Under a stage's carriage hang grooved rollers on vertical M5 screws. This part sets one roller's height and holds it exactly in place; it is never adjusted.

Heights are measured down from the carriage's underside, on the screw's axis. The roller's inner ring begins at 8.125 mm; it is 8.2 mm outside with a 5 mm bore. Its outer ring, 17 mm in diameter, turns from 7 mm down and has a 13.6 mm recess in its top. The roller's middle is at 11 mm. The M5 screw passes up through everything into a nut that lies on the carriage's 2.5 mm thick slot lips. Those lips have a 9 mm bored hole on the axis.

The rail's side is 9 mm from the axis. The roller sees up to 133 N sideways and 180 N along the axis, at its groove, 7.5 mm out. Two per stage, 3,000 a year.

Everything here is round and on one axis, so it is turned from free-cutting steel bar, with spigot, flange and bore in one chucking to keep them true to each other.

The spigot is 8.96 mm in a 9 mm hole, so the spacer's position comes from that hole and not from the nut. The roller itself is centred only by the M5 screw, whose 6g thread is 4.83 to 4.98 mm outside and so has play both in the 5.1 mm bore and in the roller's 5 mm bore. With the spigot's 0.04 mm, the roller can settle from (0.12 + 0.02 + 0.04) / 2 = 0.09 mm to (0.27 + 0.17 + 0.04) / 2 = 0.24 mm off the hole's axis. Press the roller away from the rail while its screw is tightened, so that the side load finds this play already taken up. The spigot is 2.2 mm long. The lips are 2.5 mm thick, so the nut pulls on the lips and never on the spigot.

A 14 x 3 mm flange spreads the clamp force on the underside and resists tipping, while staying 2 mm clear of the rail. Below it an 8 mm stem reaches down to 8.125 mm. It sits on the roller's inner ring alone and clears the turning outer ring.

The side load acts 8 mm below the flange and the upright load 7.5 mm off the axis: 133 x 8 + 180 x 7.5 = 2,400 N mm, or about 58 MPa of bending in the stem round its 5.1 mm bore.

The part in CadQuery (millimetres):

```python
"""Fixed spacer. z = 0 lies against the carriage's underside and z points up, so what hangs below it has negative z."""

import cadquery as cq

AXIS_Z = 37  # height of the carriage's middle above the bed that the stage lies on
EDGE = 0.3  # break on small edges
PLAY = 0.04  # on the diameter of a slip fit
ROD_Z = 11
CARRIAGE_H = 30
ROLLER_HUB_W = 5.75
SPACER_D, SPACER_FLANGE, SPACER_FLANGE_T, SPACER_BORE = 8, 14, 3, 5.1
SPACER_L = AXIS_Z - CARRIAGE_H / 2 - ROD_Z - ROLLER_HUB_W / 2
SPIGOT_SEAT, SPIGOT_L = 9, 2.2
SPIGOT_D = SPIGOT_SEAT - PLAY

offset = 0
flange = SPACER_FLANGE_T

part = (
    cq.Workplane("XY")
    .circle(SPACER_FLANGE / 2)
    .extrude(-flange)
    .faces("<Z")
    .edges()
    .chamfer(EDGE)
    .faces("<Z")
    .workplane()
    .circle(SPACER_D / 2)
    .extrude(SPACER_L - flange)
    .faces(">Z")
    .workplane()
    .moveTo(0, offset)
    .circle(SPIGOT_D / 2)
    .extrude(SPIGOT_L)
)
part = part.faces("<Z or >Z").edges().chamfer(EDGE)
part = (
    part.faces("<Z")
    .workplane(origin=(0, 0, 0))
    .cskHole(SPACER_BORE, SPACER_BORE + 2 * EDGE, 90)
)

result = part
```
